Three rinse ports for 3/8 inch flare hoses stay closed in daily use and need a closure, 120 a year, that a gloved hand can take off and refit without tools. From its tip each port has a 6 mm bore, a nose 10.5 mm in diameter with a 45 degree sealing face 1.5 mm high, and a 5/8-20 thread that starts 8 mm behind the tip and is 10 mm long. Should the valve behind it leak, the closure holds hydrofluoric acid, peroxide or ammonia water at 6 bar and 15 to 40 °C, which may touch no metal.

The port already has a finished sealing cone, so the cap meets it with a matching 45 degree cone inside and needs no gasket. As the liquid touches it, it is all PFA, turned from rod and fluted afterward.

Pressure lifts it with only 0.6 × π × 10.5² / 4 = 52 N. Its thread is 9 mm long, 7 mm of which meets the port's full thread, and it runs 1 mm past the start of the port's thread so that the cone seats first. The mouth stops 2 mm short of the end of the port's thread. The closed end is 5.25 mm thick.

For the glove it is 24 mm in diameter and 22 mm long, with twelve flutes 0.8 mm deep and a crown rounded at 4 mm. The flutes stop 5 mm before the mouth, which leaves a full 4 mm wall round the start of the thread.

CAD program (build123d, mm):

```python
"""Bleed cap."""

from collections import namedtuple
from build123d import *

Flare = namedtuple("Flare", "tube wall bore nose nose_l standard thread pitch thread_l neck nut nut_l crown")
FLARE_38 = Flare(9.53, 1.6, 6, 10.5, 8, "5/8-20 UN", 15.88, 1.27, 10, 13.5, 24, 22, 4)  # 3/8 inch PFA tube
NOSE_CHAMFER = 1.5
NUT_TOP, NUT_FLUTES, FLUTE_D, FLUTE_DEPTH = 6, 12, 6, 0.8
NUT_BAND = 5  # the flutes end at a plain band round the mouth
DOWN = (Align.CENTER, Align.CENTER, Align.MAX)
CUT = Mode.SUBTRACT


def half_section(*points):
    """A closed outline of radii and heights, to be revolved about z."""
    with BuildSketch(Plane.XZ) as section:
        Polygon(*points, align=None)
    return section.sketch


def flare_cone(flare):
    """Radius plus height of the nose's 45 degree sealing cone."""
    return flare.nose / 2 - NOSE_CHAMFER


flare = FLARE_38
cone = flare_cone(FLARE_38)
hole = FLARE_38.bore / 2
blind = True

mouth, core, thread_end = NUT_TOP - flare.nut_l, (flare.thread - flare.pitch) / 2, 1 - flare.nose_l
top = cone - hole if blind else NUT_TOP
with BuildPart() as nut:
    with Locations((0, 0, NUT_TOP)):
        Cylinder(flare.nut / 2, flare.nut_l, align=DOWN)
    fillet(nut.edges().group_by(Axis.Z)[-1], flare.crown)
    with Locations((0, 0, NUT_TOP)), PolarLocations((flare.nut + FLUTE_D) / 2 - FLUTE_DEPTH, NUT_FLUTES):
        Hole(FLUTE_D / 2, flare.nut_l - NUT_BAND)
    revolve(half_section((0, mouth), (flare.thread / 2, mouth), (flare.thread / 2, thread_end), (core, thread_end), (core, cone - core),
                         (hole, cone - hole), *([] if blind else [(hole, top)]), (0, top)), Axis.Z, mode=CUT)

result = nut.part
```
